This body encloses the belt drive at the foot of an electric cylinder and passes the cylinder's thrust to its foot. Datum: screw axis, lower face z = 0; motor axis at x = 100.

- Below: flat cover; four M6 through-bolts on a 66 mm square round the screw, two M6 screws at (132, ±27).
- Above, at z = 46: 80 mm square bearing seat, with M5 threads at (0, ±34). Its 56 mm retainer hangs down to z = 40, screw heads to z = 35.
- Pulleys: 44 mm rims up to z = 27, 30 mm hubs above. The motor's pulley enters from above.
- Motor plate, 12 mm thick, top at z = 46, sliding ±2 mm; four M5 screws from below at (100 ± 17, ±34.5); M4 tension screw at z = 38.3, pulling outward.
- Cable clamp: M5 at x = 48, z = 29, either side.
- Loads: 7.5 kN thrust, 380 N belt pull.
- 360 a year.

Nearly everything enters from above or below, so the body is a block milled in two set-ups, with three side holes drilled in a jig. 6061 machines fast and keeps a moving leg light. It measures 185 × 85 × 46 mm.

From below, a 48 mm wide slot, 28 mm deep, gives the pulley rims 2 mm all round. Round the motor's pulley it widens to 52 × 80 mm, which makes room for the heads and washers of the plate's screws and leaves side walls of 2.5 mm.

From above, a 12 mm step takes the motor plate over a 6 mm roof. The roof has four slots for the ±2 mm of travel, and a 46 mm hole that lets the 44 mm pulley through. A lug at the outer end holds the tension screw.

A 56 mm bore, 13 mm deep, centres the body on the retainer and clears its screw heads. The thrust passes through the thick block round the screw, clear of the thin walls.

The model, in CadQuery:

```python
"""Belt housing."""

import cadquery as cq

PITCH = {3: 0.5, 4: 0.7, 5: 0.8, 6: 1, 8: 1.25, 10: 1.5, 12: 1.75}
CLEAR = {3: 3.4, 4: 4.5, 5: 5.5, 6: 6.6, 8: 9}
LEAD_IN = 0.5
TIE_PITCH = 66
BOX_BACK, BOX_FRONT, BOX_W, BOX_R = 45, 140, 85, 3  # the belt housing, about the screw's axis
HOUSING_H = 46
END_SCREW_AT, END_SCREW_TAP = (132, 27), 13
BELT_CENTRES = 100
CHAMBER_W, CHAMBER_H, WELL, WELL_R, HUB_HOLE = 48, 28, (52, 80), 5.5, 46
SEAT_SCREW_Y = 34
SEAT_SCREW_BORE = 10
PLATE_T = 12
PLATE_BACK = 42
PLATE_SCREWS, BELT_TRAVEL = (34, 69), 2  # slots for tensioning; a ball-end key reaches their screws through four plugs in the cover
LUG = (7, 20, 8.5)
TENSION_Z = 4.3
CLIP_AT = (48, 29)
CLIP_TAP = 10
RETAINER_D = 56
RETAINER_ROOM = 13


def four(across_x, across_y, x=0, y=0):
    return [(x + i * across_x / 2, y + j * across_y / 2) for i, j in ((1, 1), (-1, 1), (-1, -1), (1, -1))]


def looking_down(z):
    return cq.Plane(origin=(0, 0, z), xDir=(1, 0, 0), normal=(0, 0, -1))


def tapped(body, plane, points, size, depth):
    """Blind tapped holes; the drill goes three pitches deeper."""
    return (
        body.copyWorkplane(cq.Workplane(plane))
        .pushPoints(points)
        .hole(size, depth)
        .pushPoints(points)
        .hole(size - PITCH[size], depth + 3 * PITCH[size])
    )


def seat_bore(z, diameter, depth, lead_in=LEAD_IN):
    r = diameter / 2
    return (
        cq.Workplane("XZ")
        .polyline([(0, z - depth), (r, z - depth), (r, z - lead_in), (r + lead_in, z), (0, z)])
        .close()
        .revolve(360, (0, 0), (0, 1))
    )


TIE_BOLTS = four(TIE_PITCH, TIE_PITCH)
END_SCREWS = [(END_SCREW_AT[0], side * END_SCREW_AT[1]) for side in (1, -1)]
SEAT_SCREWS = [(0, side * SEAT_SCREW_Y) for side in (1, -1)]

STEP_X, STEP_Z = BELT_CENTRES - PLATE_BACK - BELT_TRAVEL, HOUSING_H - PLATE_T

housing = (
    cq.Workplane("XY")
    .box(BOX_FRONT + BOX_BACK, BOX_W, HOUSING_H, centered=(True, True, False))
    .translate(((BOX_FRONT - BOX_BACK) / 2, 0, 0))
    .edges("|Z")
    .fillet(BOX_R)
    .faces("<Z")
    .edges()
    .chamfer(LEAD_IN)
)

# step for the motor plate, with the lug that the tension screw pulls against
step = cq.Workplane("XY", origin=(STEP_X, 0, STEP_Z)).box(
    BOX_FRONT, 2 * BOX_W, HOUSING_H, centered=(False, True, False)
)
lug = cq.Workplane("XY", origin=(BOX_FRONT - LUG[0], 0, STEP_Z)).box(*LUG, centered=(False, True, False))
housing = (
    housing.cut(step)
    .union(lug)
    .copyWorkplane(cq.Workplane("YZ", origin=(BOX_FRONT, 0, STEP_Z + TENSION_Z)))
    .pushPoints([(0, 0)])
    .hole(CLEAR[4], LUG[0])
)

# belt chamber
chamber = (
    cq.Workplane("XY")
    .center(BELT_CENTRES / 2, 0)
    .slot2D(BELT_CENTRES + CHAMBER_W, CHAMBER_W)
    .extrude(CHAMBER_H)
)
well = (
    cq.Workplane("XY")
    .box(*WELL, CHAMBER_H, centered=(True, True, False))
    .edges("|Z")
    .fillet(WELL_R)
    .translate((BELT_CENTRES, 0, 0))
)
housing = (
    housing.cut(chamber.union(well))
    .cut(cq.Workplane("XY").circle(CHAMBER_W / 2).extrude(HOUSING_H))
    .cut(seat_bore(HOUSING_H, RETAINER_D, RETAINER_ROOM))
    .copyWorkplane(cq.Workplane("XY"))
    .pushPoints([(BELT_CENTRES, 0)])
    .circle(HUB_HOLE / 2)
    .cutBlind(STEP_Z)
    .copyWorkplane(cq.Workplane("XY"))
    .pushPoints(four(*PLATE_SCREWS, x=BELT_CENTRES))
    .slot2D(2 * BELT_TRAVEL + CLEAR[5], CLEAR[5])
    .cutBlind(STEP_Z)
    .copyWorkplane(cq.Workplane(looking_down(0)))
    .pushPoints(TIE_BOLTS)
    .hole(CLEAR[6])
    .pushPoints(SEAT_SCREWS)
    .cboreHole(CLEAR[5], SEAT_SCREW_BORE, CHAMBER_H)
)
housing = tapped(housing, looking_down(0), END_SCREWS, 6, END_SCREW_TAP)
for side in (1, -1):
    flank = cq.Plane(origin=(CLIP_AT[0], side * BOX_W / 2, CLIP_AT[1]), xDir=(1, 0, 0), normal=(0, side, 0))
    housing = tapped(housing, flank, [(0, 0)], 5, CLIP_TAP)

result = housing
```
